Two covers enclose the robot's neck and meet on its middle plane; design the right one. Datum: the head's tilt axis and that plane, x rearward, z up.

A steel cheek, outer face 18 mm from the plane, has M3 threads at (57, −56) and (17, −32). A 17.5 mm collar on the axis and a 10 mm post at (24, −7.5) stick out through you into the head. Behind the collar, a 32 mm flange on the axis reaches 23 mm from the plane. The head's slot is 56 mm wide, and a plate in the head sweeps past 24 mm in front of the axis.

Below, the body's deck lies at z −95, and a 25 mm shaft rises from it at x 51. Two M4 screws with 7.6 mm heads hold the neck to the shaft. They lie fore and aft at z −79 in the middle plane and must be reachable with the covers on. A moving cable bundle leaves upward at x 9. 1,000 a year.

The cover must hide the neck yet let a technician lift neck and head off as one. Each half therefore carries half of a 9.5 mm hole front and back, in line with the two M4 screws, so a driver reaches them with the covers in place.

It is a shell injection moulded in ABS with 2.5 mm walls, painted. At 26 mm from the middle plane it leaves 2 mm to each side of the head's slot and, inside, 0.5 mm to the flange. Its front lies 22 mm from the tilt axis and its rounded corners reach 22.4 mm, 1.6 mm clear of the sweeping plate, and its foot hangs 2 mm above the deck.

Two bosses reach in to the steel cheek, with the M3 heads sunk in 7.5 mm recesses so that they cannot catch the head.

Holes of 18.2 and 10.7 mm clear the collar and the post. Half openings of 28 mm for the shaft and 19 mm for the cables complete it; the wide cable way lets the bundle flex as the head nods. All the half openings are centred 0.5 mm beyond the middle plane, which gives their edges draft. From side to side they are therefore 1 mm narrower: 27 mm at the shaft, 18 mm at the cables and 8.5 mm at the M4 screws, whose 7.6 mm heads still pass.

The part in OpenSCAD (millimetres):

```openscad
// Neck cover right, built as the left one and mirrored.
//
// Coordinates are the robot's: z is up from the floor, y = 0 is the middle plane, and the head's tilt axis lies at x 45, z 1206.

$fn = 96;

THIN_WALL = 2.5;
DRAFT = tan(1.5);
CLEAR_M3 = 3.4;  // ISO 273 medium
PAN_X = 96;
TILT_AXIS = [45, 1206];
TILT_RANGE = [-5, 40];
NECK_W = 52;
NECK_CABLE_X = 54;
NECK = [[71, 1113, 8], [121, 1113, 8], [121, 1150, 30], [68, 1228, 22], [23, 1228, 21], [23, 1194, 21], [71, 1140, 30]];  // x, z, corner radius
NECK_MIDDLE = [90, 1165];  // x, z, in sight of the whole outline
NECK_SCREWS = [[102, 1150], [62, 1174]];
PAN_BEARING_D = 25;
STOP_POST_D = 10;
YOKE_Z = 1118;
YOKE_H = 18;
CHEEK_Y = 15;
CHEEK_T = 3;
TILT_STOP_R = 25;
COLLAR_D = 17.5;

TILT_STOP_ANGLE = -(TILT_RANGE[0] + TILT_RANGE[1]) / 2;
TILT_STOP = TILT_AXIS + TILT_STOP_R * [cos(TILT_STOP_ANGLE), sin(TILT_STOP_ANGLE)];

half = NECK_W / 2;

function xy(p) = [p[0], p[1]];
function unit(v) = v / norm(v);

// The points of a counterclockwise outline, its corners rounded and every side moved outward.
function rounded(outline, by = 0, steps = $fn / 4) = [
    let (n = len(outline))
    for (k = [0 : n - 1])
        let (
            p = xy(outline[k]),
            a = unit(p - xy(outline[(k + n - 1) % n])),
            b = unit(xy(outline[(k + 1) % n]) - p),
            turn = atan2(cross(a, b), a * b),
            r = sign(turn) * outline[k][2],  // negative in an inner corner
            centre = p - r * [a[1] + b[1], -a[0] - b[0]] / (1 + a * b),
            start = atan2(a[1], a[0]) - 90
        )
        for (i = [0 : steps])
            let (t = start + turn * i / steps)
            centre + (r + by) * [cos(t), sin(t)]
];

// A drafted prism through levels [height, growth of the outline], its ends fanned out from the middle.
module tapered(outline, middle, levels) {
    rings = [for (level = levels) rounded(outline, level[1])];
    n = len(rings[0]);
    last = len(levels) - 1;
    top = last * n;
    foot = top + n;
    head = foot + 1;
    polyhedron(
        points = concat(
            [for (j = [0 : last]) for (p = rings[j]) [p[0], p[1], levels[j][0]]],
            [for (j = [0, last]) [middle[0], middle[1], levels[j][0]]]
        ),
        faces = concat(
            [for (i = [0 : n - 1]) [foot, i, (i + 1) % n]],
            [for (i = [0 : n - 1]) [head, top + (i + 1) % n, top + i]],
            [for (j = [0 : n : top - n]) for (i = [0 : n - 1])
                [j + i, j + n + i, j + n + (i + 1) % n]],
            [for (j = [0 : n : top - n]) for (i = [0 : n - 1])
                [j + i, j + n + (i + 1) % n, j + (i + 1) % n]]
        ),
        convexity = 4
    );
}

// A round pin, d across at its foot and widening by its draft.
module peg(d, length, draft = 0) {
    cylinder(h = length, d1 = d, d2 = d + 2 * draft * length);
}

module neck_cover_outside() {
    rotate([90, 0, 0])
        difference() {
            tapered(NECK, NECK_MIDDLE, [[0, 0], [half - 3, -0.6], [half, -3.5]]);
            for (p = NECK_SCREWS) {
                translate([p[0], p[1], CHEEK_Y + CHEEK_T + THIN_WALL]) peg(7.5, 8, DRAFT);
                translate([p[0], p[1], CHEEK_Y]) peg(CLEAR_M3, 8, DRAFT / 2);
            }
            translate([TILT_AXIS[0], TILT_AXIS[1], half - 4]) peg(COLLAR_D + 0.7, 5, DRAFT);
            translate([TILT_STOP[0], TILT_STOP[1], half - 4]) peg(STOP_POST_D + 0.7, 5, DRAFT);
        }
}

module neck_cover_room() {
    rotate([90, 0, 0])
        difference() {
            tapered(NECK, NECK_MIDDLE, [[-1, -THIN_WALL], [half - 4, -0.6 - THIN_WALL], [half - THIN_WALL, -4.6]]);
            for (p = NECK_SCREWS)
                translate([p[0], p[1], CHEEK_Y + CHEEK_T]) peg(11.5, 7, DRAFT);
        }
    translate([PAN_X, 0.5, NECK[0][1] - 2]) peg(PAN_BEARING_D + 3, 7);
    // the yoke's two screws come out here: head and neck lift off as one
    translate([PAN_X - 35, 0.5, YOKE_Z + YOKE_H / 2]) rotate([0, 90, 0]) peg(9.5, 70);
    // the cables' way into the head
    translate([NECK_CABLE_X, 0.5, NECK[3][1] - 9]) peg(19, 11);
}

module neck_cover_left() {
    difference() {
        neck_cover_outside();
        neck_cover_room();
    }
}

mirror([0, 1, 0]) neck_cover_left();
```
